Four bars tie the left and right corner posts of a small delivery robot together, two at floor level and two under the load deck. I'd like one design for all four.

Measure from the bar's middle.
- **Posts:** each has a 20.5 mm square socket for the bar's end. The sockets' floors are 276 mm apart and the posts' faces 270 mm. An M5 screw comes through the middle of each socket and reaches 12 mm into the bar.
- **Upper bars:** two lengthwise rails butt against the side, 60 mm each side of the middle. Their M5 screws pass level through the bar.
- **Lower bars:** they lie on the chassis floor, which has M5 threads at the same 60 mm. Those screws pass straight down.

In the worst case each rail brings 150 N down onto one upper bar. The bars stay dry. We need 40 a year.

The sockets settle the length and the outside, so what remains is the section. I take 20 × 20 slotted profile in 6063-T6, sawn to 276 mm. It weighs 0.45 kg a metre, against about 1.1 for solid bar.

It is strong enough. 150 N at 75 mm from the post's face is 11 N m, and the section modulus is about 690 mm³, which gives 16 MPa. The middle sinks about 0.2 mm.

The profile's 4.2 mm core is already the right size for an M5 thread, so each end is simply tapped 15 mm deep. That leaves 3 mm beyond the screw's tip.

Two 5.5 mm holes run through the bar at ±60 mm. The section is the same on all four sides, so a quarter turn makes a lower bar into an upper one. In an upper bar the holes lie level at mid-height, where bending stresses them least.

The part in build123d (millimetres):

```python
"""Crossbar."""

from build123d import *

post_x0 = 135
bar, bar_core, bar_pocket, bar_tap_l = 20, 4.2, 3, 15
bar_l = 2 * (post_x0 + bar_pocket)
rail_x = 60
bar_hole_d = 5.5
X, Y, Z = Vector(1, 0, 0), Vector(0, 1, 0), Vector(0, 0, 1)
DOWN = (Align.CENTER, Align.CENTER, Align.MAX)
SIDES = (1, -1)


def at(x, y, z, way=Z):
    """A place whose z axis points along way; its x axis lies level."""
    return Plane((x, y, z), x_dir=Y if abs(way.X) > 0.5 else X, z_dir=way).location


def holes(places, d, depth):
    with Locations(*places):
        Cylinder(d / 2, depth, align=DOWN, mode=Mode.SUBTRACT)


def prism(plane, points, length, both=False, mode=Mode.ADD):
    with BuildSketch(plane, mode=Mode.PRIVATE) as section:
        Polygon(*points, align=None)
    extrude(section.sketch, amount=length, dir=plane.z_dir, both=both, mode=mode)


def profile_outline():
    """20 x 20 aluminium profile with four 6 mm T-slots, of the light kind: 0.45 kg a metre."""
    half = [(9.3, 10), (3.1, 10), (3.1, 8.5), (6, 8.5), (6, 7.1), (2.8, 3.9)]
    side = half + [(-u, v) for u, v in reversed(half)]
    return side + [(-v, u) for u, v in side] + [(-u, -v) for u, v in side] + [(v, -u) for u, v in side]


def profile_length(length):
    prism(Plane.YZ, profile_outline(), length / 2, both=True)
    ends = [at(s * length / 2, 0, 0, s * X) for s in SIDES]
    holes(ends[:1], bar_core, length)
    holes(ends, 5, bar_tap_l)


with BuildPart() as crossbar:
    profile_length(bar_l)
    holes([at(s * rail_x, 0, bar / 2) for s in SIDES], bar_hole_d, bar)

result = crossbar.part
```
